The welded base of a large CNC router has two low side chords, and four ties must hold them parallel. The chords are 100 mm square tubes with 12 mm corner radii; their inner faces are 2,430 mm apart, and the ties stand 500 and 1,500 mm either side of the base's middle. Each tie may see 6 kN of pull from the hung table, or the same push while the base is lifted, and a fitter may step on it with 1 kN. The floor is 100 mm below the chords and the next layer of tubes 100 mm above them. The base is painted and stands in a dry, dusty hall; 48 ties are needed a year.

The push rules out a flat bar: 100 × 10 mm over 2,430 mm buckles at π²EI/L² = 2.9 kN, below the 6 kN asked. A closed tube is stiff both ways.

I take 100 × 100 × 6 mm S235 hollow section, sawn square to 2,430 mm. Its area of about 2,160 mm² carries 6 kN at 2.8 MPa, and a 1 kN footstep bends it less than 0.5 mm. Strength is ample; the size is chosen to stand level with the chords, top and bottom.

The ends are plain, so sawing is the whole job before welding. The tie's upper and lower walls meet the chords at their rounded corners, and the weld has to fill a gap that opens from 1.6 mm at the wall's inside to 12 mm at its outside. There are no holes or end plates.

CAD program (OpenSCAD, mm):

```openscad
// Cross tie.

$fn = 96;

BASE_WIDTH = 2630;
CHORD = 100;
CHORD_WALL = 6;
TUBE_R = 12;

width = CHORD;
height = CHORD;
wall = CHORD_WALL;
length = BASE_WIDTH - 2 * CHORD;
radius = TUBE_R;

module rounded_rectangle(width, height, radius) {
    offset(r = radius)
        square([width - 2 * radius, height - 2 * radius], center = true);
}

module box_section(width, height, wall, radius) {
    difference() {
        rounded_rectangle(width, height, radius);
        rounded_rectangle(width - 2 * wall, height - 2 * wall, radius - wall);
    }
}

rotate([90, 0, 90])
    linear_extrude(height = length, center = true)
        box_section(width, height, wall, radius);
```
